- Holds a navigation sensor head above a truck's mast; 400 a year.
- Datum: the base flange's upper face (z 0), the flange's centre (x forward, y left), mm.
- Head plate's underside at z 562.5. The head weighs up to 6 kg and sits 38 behind the centre; allow 1 g sideways.
- Flange screws at x ±46, y ±88, with 16 mm heads that a key must reach.
- Right side: a lamp with an 84 mm round base at z 385.5, M4 screws 36 above and below; a sounder with a 72 x 102 base at z 220.5, M4 screws 44 above and below. Their leads enter behind them.
- Leads for lidar and camera run from the roof to the head, out of sight.
- A moving mast tie passes 108 ahead of the centre.

Leads have to run inside and two units need a flat side, which points to rectangular box section. At 101.6 x 127 mm, the narrower face is flat over about 83 mm between its rounded corners. The 84 mm lamp base seats on that all round its lead hole, and reaches less than 1 mm past the flat on each side. The post leaves 16 mm to the screw heads for a key.

A lidar needs a mount that doesn't sway. With a 4.76 mm wall the section has 3.3 million mm⁴ in its softer direction, so 59 N at the top bends it by about 0.005 mm. Mild steel is enough, since stiffness and not strength decides.

The tube is sawn to 562.5 mm and welded between flange and head plate. The 4.76 mm wall also holds an M4 thread of more than six turns, so lamp and sounder screw straight in. An 18 mm hole behind each lets its plug through.

The section is a stock tube, 101.6 x 127 x 4.76 mm (5 x 4 x 3/16 in), with the 127 mm side across the truck. A slimmer 88.9 x 127 x 4 mm would be stiff enough, but it is not a stock size, and 400 posts take only 225 m a year, too little for a special rolling. It would also give the lamp base about 10 mm less flat.

The part in OpenSCAD (millimetres):

```openscad
// Post, drawn in its place on the truck: the centre of the flange's upper face, the brief's datum, lies at x 100, y 0, z 1399.53.

$fn = 96;
eps = 0.01;

T10 = 9.53;
MAST_TOP = 1390;

// stock tube, 5 x 4 x 3/16 in
POST_X = 100;
POST = [101.6, 127];
POST_WALL = 4.76;
POST_R = 9.5;
POST_TOP = 1962;

POST_FOOT = MAST_TOP + T10;
LAMP_Z = 1785;
SOUNDER_Z = 1620;
POST_LEAD_D = 18;

SCREW_D = 4;
LAMP_SCREWS_D = 72;     // pitch circle
SOUNDER_SCREWS_D = 88;  // pitch circle

module centred(size, r) {
    offset(r = r)
        square([size[0] - 2 * r, size[1] - 2 * r], center = true);
}

// A hole through the post's front wall, at height z.
module bore(d, z) {
    translate([POST_X, -POST[1] / 2, z])
        rotate([90, 0, 0])
            translate([0, 0, -POST_WALL - eps])
                cylinder(d = d, h = POST_WALL + 2 * eps);
}

// The lead's hole, with a tapped hole above and below it.
module fixing(z, pitch_d) {
    bore(POST_LEAD_D, z);
    for (side = [-1, 1])
        bore(SCREW_D, z + side * pitch_d / 2);
}

difference() {
    translate([POST_X, 0, POST_FOOT])
        linear_extrude(height = POST_TOP - POST_FOOT)
            difference() {
                centred(POST, POST_R);
                centred([POST[0] - 2 * POST_WALL, POST[1] - 2 * POST_WALL], POST_R - POST_WALL);
            }
    fixing(LAMP_Z, LAMP_SCREWS_D);
    fixing(SOUNDER_Z, SOUNDER_SCREWS_D);
}
```
